- Carries the electronics inside a sealed tube of 200 mm bore, between the front cap and a heat disc 395 mm behind it.
- Datum: the tube's axis at the cap's inner face. Cap and disc each have three M5 threads, 8 mm above the axis, at −60, 0 and 60 mm across.
- A converter plate is bolted to the disc. Its top lies 16 mm below the axis, over the last 157 mm, and should touch the chassis.
- Two boards of 110 x 150 mm, one above and one below, each with six M3 screws, centred 125 and 115 mm from the cap.
- Four modules with two M3 screws each.
- Wires cross between the faces about 200 mm from the cap.
- An M4 earth point.
- About 1 kg carried; 3 g snatch. Dry air. One a year.

One sheet with both ends bent up gives a floor for the boards and a flange at each end for the M5 screws. It is laser-cut from 5052-H32, which bends well, and then tapped.

The sheet is 4 mm thick for its threads: an M3 screw gets eight turns without nuts or inserts. Strength is no issue. With the sheet's own 0.8 kg, 1.8 kg at 3 g is 53 N. Spread over 395 mm, that gives 2.6 Nm, about 7.5 MPa across the two wire holes.

It is 170 mm wide, so the 150 mm boards fit with 10 mm at each side. The bore is 197 mm wide at the sheet's underside, 16 mm below the axis. The ends rise 34 mm, with their holes at 24 mm, which is 8 mm above the axis. The bends have a 6 mm inside radius.

Two 20 mm holes near the edges take rubber grommets for the crossing wires.

The model, in build123d:

```python
"""Chassis. x runs aft from the cap's inner face; z = 0 is the sheet's underside, 16 mm below the tube's axis."""

from build123d import *

CHASSIS_L = 395
CHASSIS_W = 170
CHASSIS_T = 4
CHASSIS_H = 34
CHASSIS_SCREW_Z = 24
CHASSIS_SCREWS = (-60, 0, 60)
GROMMET_D = 20
WIRE_HOLES = ((200, -68), (200, 68))
SPREADER_T = 20
EARTH_AT = (36, 54)
BOARD_L, BOARD_W, BOARD_T, BOARD_EDGE, SPACER_H, POWER_X, CONTROL_X = 110, 150, 1.6, 5, 6, 115, 125
BUS_BRICK, BUS_BRICKS, LOGIC_BRICK, LOGIC_BRICK_AT, BRICK_EDGE = (61, 117, 12.7), (272, 340), (58, 61, 12.7), (243, -25), 5
MUX, MUX_AT, CONTACTOR, CONTACTOR_AT = (80, 96, 12.7), (322, 0), (44, 60, 12.7), (205, 0)
RESISTOR, RESISTOR_AT = (64, 48, 12.7), (246, 34)
BEND_R = 1.5
CLEAR = {3: 3.4, 4: 4.5, 5: 5.5, 6: 6.6, 8: 9, 10: 11}
UP = (0, 0, 1)
DOWN = (0, 0, -1)
NEAR = (1, 0, 0)
FAR = (-1, 0, 0)
UNDER = (Align.CENTER, Align.CENTER, Align.MAX)


def outline(*corners):
    """A sketch through corners (x, y); a third value rounds that corner, or breaks it if negative."""
    points = [c[:2] for c in corners]
    turning = sum(a[0] * b[1] - a[1] * b[0] for a, b in zip(points, points[1:] + points[:1]))
    with BuildSketch() as shape:
        Polygon(*(points if turning > 0 else points[::-1]), align=None)
        for x, y, size in (c for c in corners if len(c) > 2):
            corner = shape.vertices().sort_by_distance((x, y))[0]
            fillet(corner, size) if size > 0 else chamfer(corner, -size)
    return shape.sketch


def spot(x, y, z, way=UP, across=None):
    """A place whose own z points along way."""
    return Location(Plane((x, y, z), x_dir=across, z_dir=way))


def drilled(d, depth):
    Cylinder(d / 2, depth, align=UNDER, mode=Mode.SUBTRACT)


def corners_of(size, edge):
    return [(sx * (size[0] / 2 - edge), sy * (size[1] / 2 - edge)) for sx, sy in ((-1, -1), (1, 1), (-1, 1), (1, -1))]


BOARD_HOLES = corners_of((BOARD_L, BOARD_W), BOARD_EDGE) + [(BOARD_EDGE - BOARD_L / 2, 0), (BOARD_L / 2 - BOARD_EDGE, 0)]
CHASSIS_BOARDS = [spot(POWER_X, 0, -SPACER_H, DOWN, NEAR), spot(CONTROL_X, 0, CHASSIS_T + SPACER_H)]
CHASSIS_UNITS = [*[(spot(x, 0, -SPREADER_T, DOWN, NEAR), BUS_BRICK) for x in BUS_BRICKS], (spot(*CONTACTOR_AT, 0, DOWN, NEAR), CONTACTOR),
                 (spot(*LOGIC_BRICK_AT, CHASSIS_T), LOGIC_BRICK), (spot(*MUX_AT, CHASSIS_T), MUX), (spot(*RESISTOR_AT, CHASSIS_T), RESISTOR)]
UNIT_SCREWS = [place * Pos(x, y, size[2]) for place, size in CHASSIS_UNITS for x, y in corners_of(size, BRICK_EDGE)[:2]]
BRICK_SCREWS = 2 * len(BUS_BRICKS)  # the first of the unit screws, this many, go into the converter plate, the rest into the chassis
BOARD_SCREWS = [place * Pos(x, y, BOARD_T) for place in CHASSIS_BOARDS for x, y in BOARD_HOLES]


def channel(left, right, t, heights):
    """The section of a sheet on z = 0 whose ends are bent up to these heights, with an inner radius of BEND_R thicknesses."""
    low, high = heights
    start = [(left + t, t, BEND_R * t), (left + t, low), (left, low), (left, 0, BEND_R * t + t)]
    end = [(right, 0, BEND_R * t + t), (right, high), (right - t, high), (right - t, t, BEND_R * t)] if high else [(right, 0), (right, t)]
    return Plane.XZ * outline(*start, *end)


with BuildPart() as chassis:
    extrude(channel(0, CHASSIS_L, CHASSIS_T, (CHASSIS_H, CHASSIS_H)), CHASSIS_W / 2, both=True)
    with Locations(*[spot(x, y, CHASSIS_SCREW_Z, way) for x, way in ((0, FAR), (CHASSIS_L, NEAR)) for y in CHASSIS_SCREWS]):
        drilled(CLEAR[5], CHASSIS_T)
    with Locations(*WIRE_HOLES):
        Hole(GROMMET_D / 2)
    with Locations(*[(p.position.X, p.position.Y) for p in UNIT_SCREWS[BRICK_SCREWS:] + BOARD_SCREWS]):
        Hole(3 / 2)
    with Locations(EARTH_AT):
        Hole(4 / 2)

result = chassis.part
```
